A robot's hip turns between two thigh plates and carries a turning waist. Its cover must part into a front and a back piece, so that it comes off with the joint assembled. Measure from the hip axis and the middle plane.

- Hip plates: outer faces at ±80 mm. M4 threads 64 mm ahead of the axis at its height, and 45 mm ahead and 45 mm up; the same to the rear.
- Hubs up to 90 mm across stand out on the axis at both sides.
- The thigh's sides begin at ±101 mm. With their outer shells pulled off, 9.5 mm holes let a screw and its key through to each M4 thread while the thigh leans 18° forward under the upright hip. The thigh's front cover passes 90 mm from the axis.
- A waist plate, 172 mm wide and 116 mm deep, tops out 88 mm up. Above it turns a drive 104 mm across.
- The waist shell turns 97 mm up.
- 100 a year, two to a robot.

The screw points are the same to the front and the rear, so I draw one half and use it twice, turned round. That means one print file and one spare part.

It is printed in resin with a 2.5 mm wall, sanded and painted. A drum of 88 mm radius about the hip clears the thigh's cover by 2 mm in every position. Above it the shape narrows to 66 mm ahead of the axis, round the waist plate, and a lid closes it at 95 mm, 2 mm under the waist shell. A 110 mm hole in the lid lets the waist drive turn freely, and 94 mm holes at the sides clear the hubs.

The sides stand at ±98 mm, so the screws lie deep. Four posts, 13 mm across, reach in to the hip plates. Each has a 4 mm floor under an 8 mm well, so a short M4 screw clamps solid resin straight onto metal and its head stays out of the thigh's way.

The model, in CadQuery:

```python
"""Pelvis cover. The front half; turned about z it is the back half."""

import math
import cadquery as cq

SEAM = 0.6
CLEAR = {2.5: 2.9, 3: 3.4, 4: 4.5, 5: 5.5, 6: 6.6, 8: 9, 10: 11}  # ISO 273 medium
CAP_HEAD = {2.5: 4.5, 3: 5.5, 4: 7, 5: 8.5, 6: 10, 8: 13, 10: 16}  # ISO 4762
LEFT, RIGHT = 1, -1
WALL = 2.5
CASE_D = 104  # strain wave reducer's case
PLATE = 12
LINK_X = 68
HUB_D = 90
PELVIS_TOP = 76
CAP_SCREW = 45  # from a drum's axis to its cover's screw, along the link and across it
PELVIS_COVER_SCREWS = [(-64, 0), (-CAP_SCREW, CAP_SCREW)]
PELVIS_HALF, PELVIS_R, PELVIS_NECK, PELVIS_LID = 98, 88, 66, 95


def body(wall):
    r, neck, lid = PELVIS_R - wall, PELVIS_NECK - wall, PELVIS_LID - wall
    start, middle = [(r * math.cos(math.radians(a)), r * math.sin(math.radians(a))) for a in (162, 216)]
    return (
        cq.Workplane("YZ")
        .moveTo(*start)
        .threePointArc(middle, (0, -r))
        .lineTo(5, -r)
        .lineTo(5, lid)
        .lineTo(-neck, lid)
        .lineTo(-neck, lid - 14)
        .close()
        .extrude(PELVIS_HALF - wall, both=True)
    )


def bosses(points, x, side, d, length):
    return cq.Workplane("YZ", origin=(side * x, 0, 0)).pushPoints(points).circle(d / 2).extrude(side * length)


def screw_wells(points, x, side, size, floor):
    """Clearance holes from a boss's foot outward, counterbored above its floor."""
    clearance = bosses(points, x, side, CLEAR[size], floor)
    return clearance.union(bosses(points, x + floor, side, CAP_HEAD[size] + 1, 120))


front = cq.Workplane("XY").box(800, 400, 800, centered=(True, False, True)).translate((0, -400 - SEAM / 2, 0))
hub_holes = cq.Workplane("YZ").circle((HUB_D + 4) / 2).extrude(100, both=True)
case_hole = cq.Workplane("XY", origin=(0, 0, PELVIS_TOP)).circle((CASE_D + 6) / 2).extrude(30)

cover = body(0).cut(body(WALL)).intersect(front).cut(hub_holes).cut(case_hole)
for side in (LEFT, RIGHT):
    seat_x = LINK_X + PLATE
    cover = cover.union(bosses(PELVIS_COVER_SCREWS, seat_x, side, 13, PELVIS_HALF - LINK_X - PLATE - 1))
    cover = cover.cut(screw_wells(PELVIS_COVER_SCREWS, seat_x, side, 4, 4))

result = cover
```
